Front side of a busbar tee's housing, showing no screws. Datum: centre plane, bars' centre line, mid-length.
- Ends butt on the next sections at ±372 mm, round a 50 mm washer opening on the centre line.
- Outer face at 90 mm; nothing inside 60 mm.
- Clamp walls bring heat to faces at ±51 mm height.
- M5 studs with 9.5 mm heads stand 69 mm from the centre plane, top and bottom: 22, 62 and 104 mm from each end.
- Same line: branch bolts at ±91, ±108, ±125 mm (top), pulling up 2.75 kN at the first; ties at ±170 mm (top), 0, ±85, ±170 mm (bottom).
- The branch housing (325 N) lands at +71 mm height, covers at ±71 mm. Cover gaskets are 3 wide, 4 high; hooks reach 85.9 mm, tops at 58.2 mm.
- Earth fault 9 kA for 1 s; at most 40 K rise in a 35 °C room.
- 500 a year.

This plate is structure, heat sink and earth conductor at once, with the same edges over all its 744 mm. I extrude it in aluminium 6063-T6; 372 m a year can carry a die. A folded sheet would have neither fins nor slots.

Two 4 mm shelves take the clamp walls. Behind each, a 10.4 mm slot takes the 9.5 mm stud heads. Seven fins, 10 mm high, add about 130 mm to the cooled outline and stop 2.8 mm inside the outer face.

Each 3 mm flange has a bead inside. The gasket lies on it and the cover's hook catches under it, with 0.8 mm of play before painting, so the front needs no screws.

A half-round notch of 25 mm radius clears each washer. About 570 mm² is left there: 9,000 / 570 = 16 A/mm². How the shelves bend under the 2.75 kN bolts is still to be tested.

The part in CadQuery (millimetres):

```python
"""Main side plate."""

from math import radians, tan
import cadquery as cq

SIDES = (-1, 1)
MAIN_ARM = 400  # centre to the bars' tips
OVERHANG = 28  # of the bars beyond the side plates
MAIN_END = MAIN_ARM - OVERHANG
HALF_WIDTH = 90
HALF_HEIGHT = 71
WALL = 3
DIE_RADIUS = 0.4
RECESS = 45  # axis to the flange's inner edge
SHELF_TOP = 51
SHELF_THICK = 4
SHELF_UNDER = SHELF_TOP - SHELF_THICK
BOLT_Y = 69
HEAD_SLOT = 10.4  # takes the studs' heads and the clinch nuts, and the steel horn on which they are pressed in
WEB_IN = BOLT_Y + HEAD_SLOT / 2
WEB_OUT = WEB_IN + WALL
SHELF_EDGE = BOLT_Y - HEAD_SLOT / 2 - WALL
LIP_TIP = SHELF_UNDER - WALL
FLANGE_IN = HALF_WIDTH - WALL
LAND_OUT = FLANGE_IN + 0.6  # a cover lands on the flange's inner edge and tilts on it, right over its hook
FLANGE_FALL = 0.6  # from there outward
BEAD = 3  # a rib inside each flange, which carries a gasket and holds a cover's leg
BEAD_UNDER = 59
BEAD_TOP = 67
BEAD_LEAN = 4  # degrees, of its face: on the rear plate, of the same section, the cover's rear leg swings clear of it
FINS = 7
FIN_PITCH = 8
FIN_HEIGHT = 10
FIN_ROOT = 2.6
FIN_TIP = 1.8
NOTCH_D = 50  # round the joint bolt; it clears the disc spring and seats the bolt's rubber cap
MAIN_COVER_END = 292
SEAL_THICK = 12  # sponge, too thick to buckle
WALL_PAD = 5  # thickness of the clamp walls' flanges on the shelves; here it only sets the drills' length
RIVET_PITCH = 85
BOTTOM_TIES = [k * RIVET_PITCH for k in range(-2, 3)]
TOP_TIES = [-2 * RIVET_PITCH, 2 * RIVET_PITCH]
CLEAT_BOLTS = [91, 108, 125]  # from the tee's centre, along the run and up the branch
RUN_CLEAT_BOLTS = [way * x for way in SIDES for x in CLEAT_BOLTS]
BLOCK_THICK = 24  # of the spacer block round the bars, which the studs 104 from each end hold
BLOCK_BACK = SEAL_THICK + BLOCK_THICK / 2  # from the covers' end to its studs: the end seal lies on it, flush with that end
STUDS_BACK = (22, 62)  # from the side plate's end
MAIN_STUD_ROW = [way * x for way in SIDES for x in (MAIN_COVER_END - BLOCK_BACK, *[MAIN_END - back for back in STUDS_BACK])]
STUD_HOLE = 5.1
CLINCH_HOLE = 6.4
RIVET_HOLE = 4.9
MAIN_HOLES = {STUD_HOLE: (MAIN_STUD_ROW,) * 2, CLINCH_HOLE: (RUN_CLEAT_BOLTS, []),
              RIVET_HOLE: (TOP_TIES, BOTTOM_TIES)}


def both_edges(half):
    """A closed outline from its half at +z."""
    return [*half, *[(y, -z) for y, z in reversed(half)]]


def shelf_holes(diameter, upper, lower):
    """Drills on the bolt line, through the upper and the lower shelf."""
    centres = [(x, BOLT_Y, SHELF_TOP) for x in upper] + [(x, BOLT_Y, -SHELF_TOP) for x in lower]
    return cq.Workplane("XY").pushPoints(centres).cylinder(2 * WALL_PAD + 1, diameter / 2)


def bead_face(z):
    """Where the bead's leaning face lies at this height."""
    return FLANGE_IN - BEAD - (BEAD_TOP - z) * tan(radians(BEAD_LEAN))


def side_outline():
    fins = [(y, (k - FINS // 2) * FIN_PITCH + z) for k in range(FINS) for y, z in (
        (WEB_OUT, -FIN_ROOT / 2), (WEB_OUT + FIN_HEIGHT, -FIN_TIP / 2),
        (WEB_OUT + FIN_HEIGHT, FIN_TIP / 2), (WEB_OUT, FIN_ROOT / 2))]
    return fins + both_edges([
        (WEB_OUT, SHELF_UNDER), (FLANGE_IN - WALL, SHELF_UNDER), (FLANGE_IN, RECESS), (HALF_WIDTH, RECESS),
        (HALF_WIDTH, HALF_HEIGHT - FLANGE_FALL), (LAND_OUT, HALF_HEIGHT), (FLANGE_IN, HALF_HEIGHT),
        (FLANGE_IN, BEAD_TOP), (bead_face(BEAD_TOP), BEAD_TOP), (bead_face(BEAD_UNDER), BEAD_UNDER),
        (FLANGE_IN, BEAD_UNDER), (FLANGE_IN, SHELF_TOP), (SHELF_EDGE, SHELF_TOP), (SHELF_EDGE, LIP_TIP),
        (SHELF_EDGE + WALL, LIP_TIP), (SHELF_EDGE + WALL, SHELF_UNDER), (WEB_IN, SHELF_UNDER)])


def die(outline):
    """An extrusion's section, its corners rounded."""
    return cq.Sketch().polygon([*outline, outline[0]]).vertices().fillet(DIE_RADIUS).reset()


def profile(section, start, end):
    """A sawn length of an aluminium extrusion, along x."""
    return cq.Workplane("YZ", origin=(start, 0, 0)).placeSketch(section).extrude(end - start)


plate = profile(die(side_outline()), -MAIN_END, MAIN_END)

notches = (
    cq.Workplane("XZ")
    .pushPoints([(way * MAIN_END, 0) for way in SIDES])
    .circle(NOTCH_D / 2)
    .extrude(-HALF_WIDTH)
)
plate = plate.cut(notches)

for diameter, rows in MAIN_HOLES.items():
    plate = plate.cut(shelf_holes(diameter, *rows))

result = plate
```
